A cassette for 380 mm wide wafer frames has two upright aluminium sides and an open front. This part joins the sides at the top front corner and holds the front edge of the top plate. Heights are from the ledges on the sides, depths from the sides' front faces.

1. The sides' inner faces must stand 382 mm apart, which gives the frames 1 mm of play each side.
2. Each ledge reaches 6.5 mm inward and can carry an end of the part.
3. Each side wall is 3.5 mm thick, with a 3.4 mm hole 4 mm up and 4 mm back.
4. The top plate is rolled, 2 mm thick. Its underside is 6.5 mm up and its front edge 5.15 mm back. It must be held both up and down.
5. A full cassette of 97 N may be stacked on top. Its rails rest 10 mm up, with about 24 N over each end of the part.
6. Nothing may project in front of the sides.
7. It is washed in deionised water. 1,500 are needed a year.

The ledges and the stacked rails are 10 mm apart, so a 10 mm square bar of 6061-T6 fills that height from stock. It is milled, drilled, tapped and anodised. Its 382 mm length sets the distance between the sides.

A groove in the rear face takes the plate's edge, so this edge needs no screws. It is 5 mm deep and 2.25 mm high: 0.25 mm more than the plate, because rolled thickness varies. The plate's edge stops 0.15 mm short of the bottom.

The lip over the groove is only 1.25 mm thick, but the stacked load does not depend on it. The solid front half carries 24 N on 6.5 x 4.5 mm, or 0.8 MPa, straight down to the ledge.

Each end has an M3 thread, 7.5 mm deep. An M3 x 10 screw enters 6.5 mm after passing the wall. The thread lies below and ahead of the groove, with 1.2 mm of metal between them. The top front edge has a 0.5 mm chamfer.

CAD program (CadQuery, mm):

```python
"""Front bar. The outer face is y = 0, the underside z = 0."""

import cadquery as cq

WIDTH = 389
HALF = WIDTH / 2
WALL = 3.5
LEDGE_TOP = 172
INNER = HALF - WALL
GROOVE_PLAY = 0.25  # for rolled plate; it lies above the top plate
TOP_Z = 178.5
TOP_T = 2
BAR, BAR_EDGE = 10, 0.5
BAR_GROOVE = 5  # takes the top plate's edge
BAR_SCREW_IN, BAR_SCREW_Z, BAR_TAP = 4, 176, 7.5

groove_z = TOP_Z - LEDGE_TOP
groove = (
    cq.Workplane("XY", origin=(0, BAR - BAR_GROOVE, groove_z))
    .box(2 * INNER, BAR_GROOVE, TOP_T + GROOVE_PLAY, centered=(True, False, False))
)
screw_hole = (
    cq.Workplane("YZ", origin=(-INNER, BAR_SCREW_IN, BAR_SCREW_Z - LEDGE_TOP))
    .circle(3 / 2)
    .extrude(BAR_TAP)
)

bar = (
    cq.Workplane("XY")
    .box(2 * INNER, BAR, BAR, centered=(True, False, False))
    .edges("|X").edges("<Y").edges(">Z")
    .chamfer(BAR_EDGE)
    .cut(groove)
    .cut(screw_hole)
    .cut(screw_hole.mirror("YZ"))
)

result = bar
```
